- Needed: 10,000 a year, one per gripper.
- It mounts a soft vacuum gripper on its tool and is the gripper's only air passage.
- Datum: the top face of the gripper's rubber lid, z = 0, 27.8 mm across.
- Above: a G1/8 male stud (ISO 228-1) with 8 mm of thread. Its 13 mm sealing ring needs a flat face.
- Below: the lid's hub, 8 mm deep and 21.6 mm outside, moulded to suit this part. Nothing may reach below z = -10, where rubber moves.
- Vacuum to 70 kPa; blow-off at 1 bar tries to push the part out.
- The rubber must pull off for washing and go back with its three fingers, 120 degrees apart, in the same places.
- Tightened with an ordinary metric spanner.
- Washdown. Aim for under 10 g, as it rides on a fast arm.

At about 2.1 cm³ this piece weighs 6 g in aluminium; brass would make it 18 g and miss the limit. It is turned from bar, tapped and milled, then anodised against wash water.

The thread has 8.5 mm of full depth for the 8 mm stud. It runs down into the shank, which keeps the head to 6.6 mm. The head is 19 mm across with 17 mm flats, and its top has a 13 mm flat face for the sealing ring.

The 14 mm shank carries two 16.4 mm collars. Their square backs hold against 0.1 × π × 8.2² = 21 N at 1 bar, and their 45 degree leads let them into the rubber. Three keyways in the last 4 mm set the fingers' places and leave the shank above them unbroken to seal.

The 6 mm air bore leaves 2.3 mm of metal behind most of each keyway, and the wider tap drill 0.9 mm at its top.

The model, in build123d:

```python
"""Fitting."""

import functools
from math import radians, tan
from build123d import *

FINGERS, FIRST_FINGER = 3, 90
HEAD_D, HEAD_HEIGHT, FLATS = 19, 6.6, 17
FACE_D, CROWN_ANGLE = 13, 20
PORT_D = 9.728
PORT_DRILL = 8.8
PORT_SINK = 10
PORT_DEPTH, DRILL_DEPTH = 10, 11.7  # 8.5 of full thread behind the tap's lead, for a stud of 8
DRILL_POINT, AIR_D = 140, 6
SHANK_D, RING_D, RING_LAND = 14, 16.4, 0.6  # shank with ring collars that hold in the lid
RINGS, FIRST_RING, RING_PITCH = 2, 2.4, 3.8
END_LEAD = 0.5  # the last ring's cone runs on below the hub, to an end as small as the 13 mm bore moulded in the hub
KEY_R, KEY_WIDTH, KEY_LENGTH = 5.3, 4, 4  # a keyway toward each finger in the end of the shank, below the seal
RING_LEAD = (RING_D - SHANK_D) / 2
HUB_LENGTH = FIRST_RING + (RINGS - 1) * RING_PITCH + RING_LAND + RING_LEAD
SHANK_LENGTH = HUB_LENGTH + END_LEAD
CROWN = (HEAD_D - FACE_D) / 2 * tan(radians(CROWN_ANGLE))


def shank_outline():
    """The fitting's shank, as (radius, height) from the head down: each ring has a square back and a 45 degree lead-in."""
    neck, ring = SHANK_D / 2, RING_D / 2
    corners = [(neck, 0)]
    for back in (-FIRST_RING - k * RING_PITCH for k in range(RINGS)):
        corners += [(neck, back), (ring, back), (ring, back - RING_LAND), (neck, back - RING_LAND - RING_LEAD)]
    return corners


@functools.cache
def make_fitting():
    """The mount and only port."""
    point = (PORT_DRILL - AIR_D) / 2 / tan(radians(DRILL_POINT / 2))
    with BuildPart() as fitting:
        with BuildSketch(Plane.XZ):
            Polygon((0, -SHANK_LENGTH), (SHANK_D / 2 - END_LEAD, -SHANK_LENGTH), *reversed(shank_outline()[:-1]), (HEAD_D / 2, 0),
                    (HEAD_D / 2, HEAD_HEIGHT - CROWN), (FACE_D / 2, HEAD_HEIGHT), (0, HEAD_HEIGHT), align=None)
        revolve(axis=Axis.Z)
        # Spanner flats.
        Box(FLATS, 2 * HEAD_D, 2 * HEAD_D, mode=Mode.INTERSECT)
        # Keyways.
        with BuildSketch(Plane.XY.offset(-SHANK_LENGTH)):
            with PolarLocations(KEY_R + KEY_WIDTH, FINGERS, FIRST_FINGER):
                SlotOverall(2 * KEY_WIDTH, KEY_WIDTH)
        extrude(amount=KEY_LENGTH, mode=Mode.SUBTRACT)
        # G1/8 port, and the air way on into the cavity.
        with Locations((0, 0, HEAD_HEIGHT)):
            CounterSinkHole(PORT_D / 2, PORT_SINK / 2, depth=PORT_DEPTH, counter_sink_angle=90)
            Hole(PORT_DRILL / 2, depth=DRILL_DEPTH)
            Hole(AIR_D / 2)
        with Locations((0, 0, HEAD_HEIGHT - DRILL_DEPTH)):
            Cone(AIR_D / 2, PORT_DRILL / 2, point, align=(Align.CENTER, Align.CENTER, Align.MAX), mode=Mode.SUBTRACT)
    return fitting.part


result = make_fitting()
```
